Design the pinion that drives a mini servo's output wheel. It runs greased on a fixed 1.5 mm pin, between two shims. Measure from the face of the first shim; the second is at 5.3 mm.

The output wheel has 37 teeth, module 0.3, 20 degrees, no shift, and lies between 0.1 and 3.2 mm. Its axis is 7.49 mm away. The reduction should be about 3.1. Between 3.4 and 5.2 mm your pinion carries a 36-tooth wheel, 1.8 wide, which drives it and must never slip. That wheel is made separately and its hole can follow your shape.

At stall the pinion passes 0.26 N m, friction included, in short spells and both directions; at full speed it turns at 385 rpm. Free play at the output matters. The shop can't hone a bore this small after heat treatment. Quantity: 1,500 a year.

Twelve teeth give 37 / 12 = 3.08. The axes stand wider than the standard 7.35, which suits a pinion shifted outward by half a module, and that also thickens its roots.

The driving force at stall is about 0.26 / 0.00183 = 142 N on 3.1 mm of tooth. I use 16MnCr5, hobbed and case-hardened, for hard flanks over a tough core. Between the 3.15 root circle and the bore, 0.81 of metal remains.

The same teeth run the full 5.2 length, so one hobbing pass cuts them all. Over the last 1.8 they are ground down to 3.8 across. This stub centres the wheel on its tips and keys it by its flanks, and the step to the full 4.4 teeth is the wheel's stop.

The bore is reamed to 1.53 before hardening. Its 0.03 of play leaves room for movement in the quench, at the price of a little lash. Length leaves 0.1 between the shims.

The model, in OpenSCAD:

```openscad
// Third pinion. It stands on its stub: z = 0 is the end at 5.2 mm in the brief, and z runs toward the first shim.

$fn = 96;
eps = 0.01;

MODULE = 0.3;  // as the output wheel's
PRESSURE_ANGLE = 20;
SHIFT = 0.5;
TOPPING = 0.1;
BACKLASH = 0.01;  // the backlash is each gear's share
TEETH = 12;

CENTRE_PIN_D = 1.5;
RUNNING_PLAY = 0.03;  // the bores are too small to hone here, so they are reamed with room for the quench and the wheel's press
LENGTH = 5.2;
STUB_D = 3.8;
STUB_L = 1.8;
STUB_CHAMFER = 0.1;

FLANK_STEPS = 12;
TIP_STEPS = 4;
ROOT_STEPS = 16;

function degrees(radians) = radians * 180 / PI;
function involute(angle) = degrees(tan(angle)) - angle;
function tip_d(teeth, shift) = MODULE * (teeth + 2 + 2 * shift) - (shift > 0 ? TOPPING : 0);
function root_d(teeth, shift) = MODULE * (teeth - 2.5 + 2 * shift);
function polar(r, angle) = r * [cos(angle), sin(angle)];

// An involute gear with round roots and a tooth on +X.
module gear_plan(teeth, shift) {
    base = MODULE * teeth / 2 * cos(PRESSURE_ANGLE);
    root = root_d(teeth, shift) / 2;
    tip = tip_d(teeth, shift) / 2;
    thickness = 90 + degrees(2 * shift * tan(PRESSURE_ANGLE) - BACKLASH / MODULE);
    start = max(base, root + 0.45 * MODULE);
    radii = [for (k = [0:FLANK_STEPS]) start + (tip - start) * pow(k / FLANK_STEPS, 1.5)];

    // half the angle that a tooth takes up at radius r
    function half(r) = thickness / teeth + involute(PRESSURE_ANGLE) - involute(acos(min(base / r, 1)));

    // the root arc meets both flanks at start and touches the root circle
    gap = 180 / teeth - half(start);
    root_centre = (start * start - root * root) / (2 * (start * cos(gap) - root));
    root_r = root_centre - root;
    root_angle = atan2(start * sin(gap), root_centre - start * cos(gap));

    polygon([
        for (k = [0:teeth - 1])
            let (middle = 360 * k / teeth, space = 360 * (k + 0.5) / teeth)
            each concat(
                [for (r = radii) polar(r, middle - half(r))],
                [for (i = [1:TIP_STEPS - 1]) polar(tip, middle + half(tip) * (2 * i / TIP_STEPS - 1))],
                [for (i = [FLANK_STEPS:-1:0]) polar(radii[i], middle + half(radii[i]))],
                [for (i = [1:ROOT_STEPS - 1])
                    let (t = root_angle * (2 * i / ROOT_STEPS - 1))
                    polar(root_centre, space) - polar(root_r, space - t)]
            )
    ]);
}

stub = STUB_D / 2;

difference() {
    linear_extrude(LENGTH)
        gear_plan(TEETH, SHIFT);

    // the teeth are turned down to the chamfered stub
    rotate_extrude()
        polygon([
            [stub - STUB_CHAMFER - eps, -eps],
            [2 * stub, -eps],
            [2 * stub, STUB_L],
            [stub, STUB_L],
            [stub, STUB_CHAMFER]
        ]);

    translate([0, 0, -eps])
        cylinder(h = LENGTH + 2 * eps, r = (CENTRE_PIN_D + RUNNING_PLAY) / 2);
}
```
